In the lid of a thermal cycler, a heated plate presses on 96 tube caps and keeps them too hot for condensation, at 105 °C. The caps stand at 9 mm pitch, 12 by 8, and share up to 275 N. From the plate's centre, four springs of 14 mm outside and 10.8 mm inside diameter push down at (±51.5, ±18), each round a 5 mm shoulder screw with 5 mm of M4 thread. The springs' seats lie 3 mm below the shoulders. A 50 W foil heater of 86 x 76 mm is stuck on top. The plate moves up and down in an opening of 123 x 85 mm with 5.5 mm corners, and should warm by 80 K in well under 10 minutes. Annual quantity: 3,000.

The plate must stay flat between its springs and still warm quickly. Aluminium 6061-T6 spreads the heat from a heater smaller than the plate. At 6 mm thick, an even 275 N bows it by about 0.04 mm over the 103 mm between springs. At 3 mm it would bow eight times as much, and the middle caps would be pressed least. It weighs about 156 g, so 80 K takes 140 x 80 / 50 = 224 s before losses.

The outline is 120 x 82 mm with 4 mm corners, which leaves 1.5 mm all round in the opening and covers every cap.

Each spring sits in a ring-shaped groove 3 mm deep, 14.4 mm outside and 10.4 mm inside. The island left in the middle centres the spring, seats the screw's shoulder and keeps the full 6 mm for its thread. The underside stays flat except for the four threaded holes. It is milled from both sides.

The model, in FreeCAD:

```python
"""Platen."""

import FreeCAD as App
import Part
from FreeCAD import Vector

PLATEN_W = 120
PLATEN_L = 82
PLATEN_R = 4
PLATEN_T = 6
GUIDES = [(x, y) for x in (-51.5, 51.5) for y in (-18, 18)]
SPRING_WIRE = 1.6
SPRING_D = 14
SPRING_SEAT = 3


def discs(d, z, depth, at=((0, 0),)):
    return [Part.makeCylinder(d / 2, depth, Vector(x, y, z)) for x, y in at]


plate = Part.makeBox(PLATEN_W, PLATEN_L, PLATEN_T, Vector(-PLATEN_W / 2, -PLATEN_L / 2, 0))
corners = [e for e in plate.Edges if abs(e.CenterOfMass.z - PLATEN_T / 2) < 1e-6]
plate = plate.makeFillet(PLATEN_R, corners)

holes = discs(4, -1, PLATEN_T + 2, GUIDES)

# Ring-shaped spring seats, open at the top
outer = discs(SPRING_D + 0.4, PLATEN_T - SPRING_SEAT, SPRING_SEAT + 1, GUIDES)
inner = discs(SPRING_D - 2 * SPRING_WIRE - 0.4, PLATEN_T - SPRING_SEAT - 1, SPRING_SEAT + 3, GUIDES)
seats = [o.cut(i) for o, i in zip(outer, inner)]

result = plate
for tool in holes + seats:
    result = result.cut(tool)

Part.show(result)
```
